Two gearmotors stick out forward from the front wall of a farm drone's granule feeder, and this part shields them from stones, mud, sun and the hose. Taking the point on that wall midway between the motors' axes as the datum, the motors lie 90 mm to each side, are 42 mm across, end 66 mm from the wall and have ears that reach 123 mm from the middle; their leads come through a gap in the wall at the datum itself. That wall is the front of two round-bottomed troughs, 262 mm wide at the datum's height and reaching 41 mm below it; the gap is the notch between them, open below and ending 42 mm above the datum. Bosses for 4.2 mm tapping screws stand 16 mm out from the wall, 40 mm to each side and 42 mm up, the hopper passes 69 mm above the datum and rises forward, and 4,000 are needed a year.

I make it a single hood, open towards the wall, so the leads need only slots in its rim. ASA stands the sun without paint, and one moulding covers both motors.

The hood is 265 mm wide and 103 mm high at its open end, which clears the motors' ears by 4.8 mm and stays 7 mm under the hopper. It reaches 73 mm from the wall; with a 2.5 mm front, 4.5 mm stay free before the motors. The sides lean in by 2° to leave the mould, and the front edges are rounded by 6 mm against knocks. The rim stops 0.5 mm short of the wall, so the screws pull on their bosses and not on the rim.

The rim follows the wall's own outline, notch included. A plain hood 300 mm wide would leave 16.5 mm open beside the troughs, 6.5 mm under them, and the whole notch between them, and a hose from behind or below would reach the motors.

Two slots, 5 mm wide and 8 mm deep from the rim, let the 4 mm leads in from the notch at the datum's height. To bend easily into them, the leads must part 35 mm behind the wall, which I ask of the harness's designer. A drain, 5 mm wide and 3 mm deep, lies at the lowest point under each motor. Spray still gets in by these openings and the 0.5 mm gap, so I ask the gearmotors' designer for IP54, which stands splashes, within the same 42 mm and 66 mm.

Those bosses lie deep inside. Two hollow posts run back from the front face to meet them, so ordinary 16 mm screws go in down the wells, and the posts stiffen the front.

The model, in OpenSCAD:

```openscad
// Feeder cover. The datum on the wall is at (0, -103, 150); forward is -y and up is +z.

$fn = 96;
eps = 0.01;

SIDES = [1, -1];
CLEAR = 4.5;  // clearance hole for an M4 thread
DRAFT = 1;
FACE_DRAFT = 2;
WELL_FLOOR_R = 0.7;
COVER_T = 2.5;
COVER_R = 6;
TROUGH_HALF = 103;
DRIVE_Y = -119;
FEEDER_FRONT = -176;
FEEDER_FACE = [[0, 193.5, 2], [127.2, 41.8, 41], [133.2, 212, 14]];  // the wall's own outline: notch, trough and top
FEEDER_WELLS = [for (s = SIDES) [s * 40, 192]];
RIM_CUTS = [[0, 150, 90, 5, 8], for (s = SIDES) [s * 90, 109, 5, 10, 3]];  // x, z, width, height, depth: the leads' slots in both flanks of the notch, and the drains
FILLET_STEPS = 8;

depth = -TROUGH_HALF - 0.5 - FEEDER_FRONT;

// An outline from its +x half.
function both_sides(half) = [
    each half,
    for (i = [len(half) - 1:-1:0]) if (half[i][0] != 0) [-half[i][0], half[i][1], half[i][2]]
];

function heading(a, b) = atan2(b[1] - a[1], b[0] - a[0]);

// The normal to the right of a heading.
function normal(angle) = [sin(angle), -cos(angle)];

// Points of a counterclockwise outline of (x, y, corner radius), moved in by inset.
function outline(corners, inset = 0) = [
    for (i = [0:len(corners) - 1])
        let (
            n = len(corners),
            c = corners[i],
            start = heading(corners[(i + n - 1) % n], c),
            turn = (heading(c, corners[(i + 1) % n]) - start + 540) % 360 - 180,
            r = sign(turn) * c[2],  // negative in an inner corner
            centre = [c[0], c[1]] - normal(start + turn / 2) * r / cos(turn / 2),
            steps = ceil($fn * abs(turn) / 360)
        )
        for (k = [0:steps]) centre + (r - inset) * normal(start + turn * k / steps)
];

// The plane across the aircraft at y, with x and z as its axes; it faces forward.
module front(y) {
    translate([0, y, 0]) rotate([90, 0, 0]) children();
}

// The feeder's face, with sides that lean in by the draft and a round front edge.
module drafted_face(height, r, inset = 0, over = 0) {
    corners = both_sides(FEEDER_FACE);
    middle = inset + (height - r) * tan(FACE_DRAFT) + r / cos(FACE_DRAFT);
    layers = [  // inset, height
        [inset - over * tan(FACE_DRAFT), -over],
        for (k = [0:FILLET_STEPS])
            let (a = FACE_DRAFT + (90 - FACE_DRAFT) * k / FILLET_STEPS)
            [middle - r * cos(a), height - r + r * sin(a)]
    ];
    n = len(outline(corners));
    last = len(layers) - 1;
    polyhedron(
        points = [for (l = layers) for (p = outline(corners, l[0])) [p[0], p[1], l[1]]],
        faces = [
            [for (i = [0:n - 1]) i],
            [for (i = [n - 1:-1:0]) last * n + i],
            for (j = [0:last - 1]) for (i = [0:n - 1])
                let (
                    k = (i + 1) % n,
                    low = j * n,
                    high = low + n
                )
                for (triangle = [[low + i, high + i, high + k], [low + i, high + k, low + k]]) triangle
        ],
        convexity = 6
    );
}

// A rectangular cut that narrows from its mouth by the draft.
module rim_cut(w, h, deep) {
    mouth = [w, h] + [1, 1] * 2 * eps * tan(DRAFT);
    end = [w, h] - [1, 1] * 2 * deep * tan(DRAFT);
    translate([0, 0, -eps])
        linear_extrude(height = deep + eps, scale = [end[0] / mouth[0], end[1] / mouth[1]])
            square(mouth, center = true);
}

// A round boss that narrows by the draft, with a fillet where it leaves the cover's face.
module well_post(length) {
    r = COVER_T / 2;
    middle = 7 + (length - COVER_T - r) * tan(DRAFT) + r / cos(DRAFT);
    rotate_extrude()
        polygon([
            [0, COVER_T / 2],
            [middle, COVER_T / 2],
            for (k = [0:FILLET_STEPS])
                let (a = 270 - (90 - DRAFT) * k / FILLET_STEPS)
                [middle + r * cos(a), COVER_T + r + r * sin(a)],
            [7, length],
            [0, length]
        ]);
}

// The hollow that takes a screw down to its floor, and the screw's hole.
module well_bore(length) {
    r = WELL_FLOOR_R;
    floor_z = length - 3;
    mouth_r = 9.6 / 2 + length * tan(DRAFT);
    middle = mouth_r - (floor_z - r) * tan(DRAFT) - r / cos(DRAFT);
    rotate_extrude()
        polygon([
            [0, -eps],
            [mouth_r + eps * tan(DRAFT), -eps],
            for (k = [0:FILLET_STEPS])
                let (a = DRAFT + (90 - DRAFT) * k / FILLET_STEPS)
                [middle + r * cos(a), floor_z - r + r * sin(a)],
            [CLEAR / 2, floor_z],
            [CLEAR / 2, length + eps],
            [0, length + eps]
        ]);
}

module at_wells() {
    for (w = FEEDER_WELLS)
        translate([w[0], FEEDER_FRONT, w[1]]) rotate([-90, 0, 0]) children();
}

module room() {
    front(FEEDER_FRONT + depth)
        drafted_face(depth - COVER_T, COVER_R - COVER_T, COVER_T, eps);
}

module cover() {
    difference() {
        union() {
            difference() {
                front(FEEDER_FRONT + depth) drafted_face(depth, COVER_R);
                room();
            }
            at_wells() well_post(DRIVE_Y - FEEDER_FRONT);
        }
        at_wells() well_bore(DRIVE_Y - FEEDER_FRONT);
        for (c = RIM_CUTS)
            front(FEEDER_FRONT + depth)
                translate([c[0], c[1], 0]) rim_cut(c[2], c[3], c[4]);
    }
}

cover();
```
